Design the seal between the pressure chamber of a clean bench and its removable rear panel, which comes off whenever the fine filter is changed. The chamber's rear opening is 1160 x 814 mm in a flat steel border that measures 1200 x 854 mm outside; about the same centre, 28 M4 screws lie on a rectangle of 1176 x 830 mm, nine along each long side and seven along each short one, and every screw passes through a nylon spacer 10 mm in diameter that holds panel and border 3 mm apart. Two 4 mm pins on the upper screw line, 340 mm to each side of the middle, carry the panel while it is being screwed on; the air inside reaches 320 Pa at 5 to 40 °C, a leak would go only to the room, and 300 benches are built a year.

The spacers fix the gap at 3 mm, so the foam's free thickness decides how well it seals. Sheet of 5 mm is squeezed by 2 mm, or 40%, which takes up some waviness in the thin panel and border.

The gasket is a closed frame cut flat from one piece of soft closed-cell foam, so no corner has a joint that could open. Cutting it by laser needs no die of this size for 300 a year. The band is 16 mm wide and centred on the screw line. Its inner edge meets the edge of the opening, and its outer edge stays 4 mm inside the border.

The 28 screw holes are 9.4 mm, slightly less than the 10 mm spacers. The foam grips the spacers, so they stay in place while the panel is off, and 3.3 mm of foam remains on each side of the holes. Two 5 mm holes let the hanging pins through.

CAD program (build123d, mm):

```python
"""Back gasket."""

from build123d import *

LIP = 20
WIDTH, LEG_W = 1200, 70
KNEE = WIDTH / 2 - LEG_W
DECK_Z = 725
ROOF_Z = 1579
SILL_Z, DECK_LIP = 175, 25  # for another panel, lower on the bench; they don't shape this gasket
FOAM_T = 5
FOAM_W = 16
FOAM_R = 3
STOP_D = 10
GRIP_X = 340
SCREW_IN = LIP - FOAM_W / 2
CLEAR = {3: 3.4, 4: 5, 6: 7}


def lifted(places, height):
    return [at * Pos(0, 0, height) for at in places]


def rim(size, across, up):
    """Screws round a panel: the two rows, the column at -x and the column at +x."""
    w, h = size
    rows = [Pos(w * (i / (across - 1) - 0.5), y) for y in (-h / 2, h / 2) for i in range(across)]
    return [rows] + [[Pos(x, h * (j / (up - 1) - 0.5)) for j in range(1, up - 1)] for x in (-w / 2, w / 2)]


BACK_RIM = (WIDTH - 2 * SCREW_IN, ROOF_Z - DECK_Z - 2 * SCREW_IN)
SERVICE_RIM = (2 * KNEE + 2 * SCREW_IN, DECK_Z - DECK_LIP - SILL_Z + 2 * SCREW_IN)
BACK_HOLES = rim(BACK_RIM, 9, 7)
BACK_PINS, SERVICE_PINS, BACK_GRIPS, SERVICE_GRIPS = [[Pos(-GRIP_X, y), Pos(GRIP_X, y)] for y in (BACK_RIM[1] / 2, SERVICE_RIM[1] / 2, 60, 120)]


def pierce(places, d):
    with Locations(*places):
        Cylinder(d / 2, 8, mode=Mode.SUBTRACT)


def frame(size, width, t):
    """A flat gasket about a rectangular middle line."""
    with BuildPart() as gasket:
        with BuildSketch():
            RectangleRounded(size[0] + width, size[1] + width, FOAM_R)
            RectangleRounded(size[0] - width, size[1] - width, FOAM_R, mode=Mode.SUBTRACT)
        extrude(amount=t)
    return gasket.part


def pierce_gasket(holes, pins):
    pierce(lifted(sum(holes, []), FOAM_T / 2), STOP_D - 0.6)
    pierce(lifted(pins, FOAM_T / 2), CLEAR[4])


with BuildPart() as gasket:
    add(frame(BACK_RIM, FOAM_W, FOAM_T))
    pierce_gasket(BACK_HOLES, BACK_PINS)

result = gasket.part
```
